- One half of the housing round a drone's tilting camera; it also takes the tilt drive. 100,000 a year.
- Datum: tilt axis as x, camera looking toward -y, z up.
- The other half meets it at x = 4.8, with three 1.1 mm pins, 1.8 mm long, at (y, z) = (5.1, -5.0), (-5, 4.8) and (-5, -7.6).
- A front bezel, a shield 18 mm wide and 16.4 mm high centred at (4.8, -1.4) in x and z, closes the housing at y = -9. Its spigot enters 1 mm and leaves 1.2 mm all round.
- The camera module's flex, 5 mm wide, leaves at the back, 20 degrees above level, and must be laid in, not threaded.
- A toothed wheel is fixed on the -x side. Its socket starts at x = -4.2: 5.5 mm across, 4.7 mm over two flats, 8.3 mm deep. It brings up to 18 mN m. Its far end, a 5 mm journal that ends at x = -16.2, is the camera's bearing on that side.
- The camera tilts 90 degrees down. The hull stands 10.4 mm behind the axis.

The flex decides the split. With the seam through the lens axis, each half has half of the 6 x 1 mm slot, and the flex is laid in before the case closes. Both halves then leave a two-plate mould along the tilt axis. ABS glues well to the other half, the bezel and the wheel.

The back is round, with a radius of 8.3 mm. A square back would have a corner 12.7 mm from the tilt axis and hit the hull; the round one stays within 9.7 mm.

The wheel's torque goes through a tapered key on the outside, 5.4 mm across with flats 4.6 mm apart and 4.5 mm long. The key also carries this side of the camera. The flats carry the 18 mN m, but set the angle only to about 2 degrees either way: the socket leaves 0.05 mm at each flat, and a flat 2.8 mm wide bears after 0.05 / 1.4 = 0.036 rad. So glue has to fill that gap as well as keep the wheel on, or the camera rocks. A hole through the key avoids a thick lump that would sink.

Walls are 1.1 mm, to match the bezel's spigot. Three 3.2 mm posts with 1.2 mm holes take the other half's pins.

The model, in CadQuery:

```python
"""Camera case right."""

import math
import cadquery as cq

RIB_DRAFT = 0.6
LENS_X, LENS_Z, CAMERA_WIDE, CAMERA_HIGH = 4.8, -1.4, 18, 16.4  # from the tilt axis
CAMERA_ROUND, CAMERA_BOW = (3.2, 6.5), 0.9  # a shield: upper and lower corners, and the arch of top and bottom
BEZEL_BACK = -9
CASE_WALL = 1.1
TRUNNION_BORE = 2.6
KEY_D = 5.4
KEY_FLATS = 4.6
KEY_LONG = 4.5
FLEX_SLOT = (6, 1)
FLEX_ANGLE = 20
CASE_PINS = [(5.1, LENS_Z - 3.6), (-5, LENS_Z + 6.2), (-5, LENS_Z - 6.2)]  # y, z


def tan(degrees):
    return math.tan(math.radians(degrees))


def camera_outline(by):
    """The camera seen from the front."""
    w, h = CAMERA_WIDE / 2 - by, CAMERA_HIGH / 2 - by
    arch = (CAMERA_WIDE / 2) ** 2 / (2 * CAMERA_BOW) - by
    side = h - arch + math.sqrt(arch ** 2 - w ** 2)
    return (
        cq.Sketch()
        .segment((w, -side), (w, side))
        .arc((w, side), (0, h), (-w, side))
        .segment((-w, side), (-w, -side))
        .arc((-w, -side), (0, -h), (w, -side))
        .assemble()
        .vertices(">Y").fillet(CAMERA_ROUND[0] - by).reset()
        .vertices("<Y").fillet(CAMERA_ROUND[1] - by).reset()
    )


def camera_body(by):
    """A shield toward the bezel, round at the back."""
    upper = (
        camera_outline(by - 0.1)
        .push([(0, -CAMERA_HIGH)])
        .rect(2 * CAMERA_WIDE, 2 * CAMERA_HIGH, mode="s")
        .reset()
    )
    back = (
        cq.Workplane("XZ", origin=(LENS_X, 0, LENS_Z))
        .placeSketch(upper)
        .revolve(180, (0, 0, 0), (-1, 0, 0))
        .union(cq.Workplane("XY").box(40, 20, 40).translate((0, -10, 0)))
    )
    return (
        cq.Workplane("XZ", origin=(LENS_X, BEZEL_BACK - by, LENS_Z))
        .placeSketch(camera_outline(by))
        .extrude(-2 * CAMERA_HIGH)
        .intersect(back)
    )


def flex_slot():
    """In the middle of the case's round back."""
    wide, high = FLEX_SLOT
    return (
        cq.Workplane("XY")
        .box(wide, 2.5, high)
        .translate((0, CAMERA_HIGH / 2 - 0.75, 0))
        .rotate((0, 0, 0), (1, 0, 0), FLEX_ANGLE)
        .translate((LENS_X, 0, LENS_Z))
    )


def axle(x0, x1, d, y=0, z=0, draft=RIB_DRAFT):
    """A round boss or hole along x, d across at x0, that narrows toward x1."""
    high = abs(x1 - x0)
    cone = cq.Solid.makeCone(
        d / 2, d / 2 - high * tan(draft), high, cq.Vector(x0, y, z), cq.Vector(x1 - x0, 0, 0)
    )
    return cq.Workplane(obj=cone)


def keyed(x0, x1, d, flats, draft=RIB_DRAFT):
    """A round seat along x with two flats."""
    narrower = 2 * abs(x1 - x0) * tan(draft)
    bar = (
        cq.Workplane("YZ", origin=(x1, 0, 0))
        .rect(2 * d - narrower, flats - narrower)
        .workplane(offset=x0 - x1)
        .rect(2 * d, flats)
        .loft(ruled=True)
    )
    return axle(x0, x1, d, draft=draft).intersect(bar)


def make_camera_case_right():
    end = LENS_X - CAMERA_WIDE / 2
    middle = cq.Workplane("YZ", origin=(LENS_X, 0, 0))
    case = (
        camera_body(0)
        .cut(camera_body(CASE_WALL))
        .cut(flex_slot())
        .intersect(middle.rect(60, 60).extrude(-30))
    )
    within = camera_body(CASE_WALL / 2)
    for y, z in CASE_PINS:
        boss = axle(LENS_X, LENS_X - (CAMERA_WIDE / 2 - 0.7), 3.2, y, z, -RIB_DRAFT)
        case = case.union(boss.intersect(within))
    return (
        case.union(keyed(end + 0.5, end - KEY_LONG, KEY_D, KEY_FLATS))
        .cut(axle(end + 2, end - KEY_LONG, TRUNNION_BORE))
        .cut(middle.pushPoints(CASE_PINS).circle(1.2 / 2).extrude(-3))
    )


result = make_camera_case_right()
```
